A two-core power cable, 9.1 mm across and carrying 20 A, links two pressure housings at 100 m depth. At each end one fitting must take it through the housing wall and stay tight even if the jacket is nicked; 120 are needed a year. The same fitting serves two ports. One is a 14.2 mm hole with a flat 6.15 mm from its centre, through a plate 8 mm thick, closed inside by an M14 x 1 nut 4 mm thick, with no room for a tool outside. The other is a thread, M14 x 1 and 18 mm deep, that is tightened from outside. Both ports have a recess 18 mm in diameter and 1.15 mm deep for an O-ring of 1.5 mm cord. Down to 2.8 mm below the outer face, the plate's hole is round, without its flat, and the thread is opened to 14.5 mm. Water presses the fitting inward with 1 MPa.

A hollow bolt does both jobs, turned from aluminium 6061-T6 bar and anodised.

The head is 20 across, so it covers the 18 recess and presses on its O-ring. The M14 stem is 13 long: 8 for the plate, 4 for the nut and 1 to spare. A flat 6 from its centre keys it in the D-shaped port, so the nut can be tightened from inside with nothing on the head. The flat starts 1.6 below the head, which leaves the stem round inside the O-ring.

For the threaded port, two spanner flats 17 apart are milled on the head, above a round collar 4 high.

The cable enters a cup 12 wide and 14 deep, and its cores go on through a 9.3 bore. Its jacket can end in the cup, where resin closes round each core, so a nicked jacket leads no water inside.

CAD program (FreeCAD, mm):

```python
"""Battery penetrator. Keyed and nutted in the plate's D-shaped hole; screwed into the threaded port by its spanner flats."""

import FreeCAD as App
import Part
from FreeCAD import Vector

PLAY = 0.2  # of the cable in its bore
STEM_FLAT = 1
POWER_CABLE_D = 9.1
POWER_M = 14
PEN_THREAD, PEN_HEAD, PEN_COLLAR, PEN_CUP = 13, 16, 4, 14
PORT_RIM, PORT_EDGE, PEN_FLATS, CUP_LESS, RUN_OUT = 6, 0.8, 3, 2, 1.6  # head, flats and cup against the thread's diameter


def rod(d, z0, z1):
    """A boss or a bore from z0 to z1."""
    return Part.makeCylinder(d / 2, z1 - z0, Vector(0, 0, z0))


def block(xs, ys, zs):
    """A pad or a pocket between two values on each axis."""
    return Part.makeBox(xs[1] - xs[0], ys[1] - ys[0], zs[1] - zs[0], Vector(xs[0], ys[0], zs[0]))


def about(size):
    return -size / 2, size / 2


def rims(part, *circles):
    """The round edges (diameter, z) about the axis."""
    return [e for e in part.Edges if isinstance(e.Curve, Part.Circle)
            and any(abs(e.Curve.Radius - d / 2) < 0.001 and (e.Curve.Center - Vector(0, 0, z)).Length < 0.001
                    for d, z in circles)]


def stem_flat(m, top=-RUN_OUT):
    """Keys a bulkhead fitting; the stem stays round inside its O-ring."""
    return block((m / 2 - STEM_FLAT, m), about(m), (-PEN_THREAD, top))


def spanner_flats(m, top):
    flat = block(((m + PEN_FLATS) / 2, m), about(2 * m), (PEN_COLLAR, top))
    return [flat, flat.rotated(Vector(0, 0, 0), Vector(0, 0, 1), 180)]


def penetrator(m, cable):
    """A hollow bolt with a cup in which the cable is potted."""
    bolt = rod(m + PORT_RIM, 0, PEN_HEAD).fuse(rod(m, -PEN_THREAD, 0)).removeSplitter()
    bolt = bolt.makeChamfer(PORT_EDGE, rims(bolt, (m, -PEN_THREAD), (m + PORT_RIM, PEN_HEAD)))
    bolt = bolt.cut(rod(cable + PLAY, -PEN_THREAD, PEN_HEAD))
    bolt = bolt.cut(rod(m - CUP_LESS, PEN_HEAD - PEN_CUP, PEN_HEAD))
    return bolt.cut(stem_flat(m))


bolt = penetrator(POWER_M, POWER_CABLE_D)
for flat in spanner_flats(POWER_M, PEN_HEAD):
    bolt = bolt.cut(flat)

result = bolt.removeSplitter()
Part.show(result)
```
